The footplate of a starting block pedal turns on a barrel along its toe edge. Measured from the pedal's middle:

- The cheeks on both sides are 4 mm thick, with inner faces at 59.5 mm.
- A headless M6 x 25 screw enters from each side. Its 17 mm plain shank turns in the cheek, and the remaining 8 mm is thread. It must tighten against a seat, with its outer end at 64 mm.
- The footplate, 5 mm thick and 114 mm wide, is welded along the barrel. Its face lies 6 mm from the hinge axis.
- The pedal's floor is 11 mm below the axis.
- The hinge carries 1.9 kN, shared by the two screws.
- Welding must not leave the two screws out of line.
- It is used outdoors. Production needs 4,000 a year.

A 12 mm round bar puts the footplate's face tangent to the barrel and clears the floor by 5 mm. It is 118 mm long, which leaves 0.5 mm to each cheek.

Bright S355 bar is sawn to length and welded to the footplate. Only then are both ends drilled and tapped in line, so weld distortion cannot shift the holes. Chrome follows, with the holes masked.

Each end has a 6.1 mm bore, 12 mm deep, whose floor is the seat for the screw's shank. The M6 thread runs on to 23 mm and its core hole to 27 mm, deeper than the screw reaches. The bar stays solid in the middle. Around the shank there is a wall of almost 3 mm.

Close support keeps the screw's bending low: 0.95 kN acts 2.5 mm outside the barrel, which gives about 110 MPa in the 6 mm shank.

The model, in FreeCAD:

```python
"""Hinge barrel."""

import FreeCAD as App
import Part
from FreeCAD import Vector

WALL = 4
CHAMFER = 0.5
PEDAL_W = 127
SIDE_PLAY = 0.5
BARREL_D, BARREL_L = 12, PEDAL_W - 2 * WALL - 2 * SIDE_PLAY
HINGE_D = 6
HINGE_SHANK = 17
SHANK_BORE, SHANK_DEPTH = 6.1, HINGE_SHANK - WALL - SIDE_PLAY - CHAMFER  # a shank seats on this bore's floor, just proud of the cheek
HINGE_THREAD, HINGE_CORE, HINGE_DEPTH = 23, 5, 27

barrel = Part.makeCylinder(BARREL_D / 2, BARREL_L, Vector(0, 0, -BARREL_L / 2))
for end in (-1, 1):
    mouth = Vector(0, 0, end * BARREL_L / 2)
    inward = Vector(0, 0, -end)
    barrel = barrel.cut(Part.makeCylinder(HINGE_CORE / 2, HINGE_DEPTH, mouth, inward))
    barrel = barrel.cut(Part.makeCylinder(HINGE_D / 2, HINGE_THREAD, mouth, inward))  # M6
    barrel = barrel.cut(Part.makeCylinder(SHANK_BORE / 2, SHANK_DEPTH, mouth, inward))

result = barrel
Part.show(result)
```
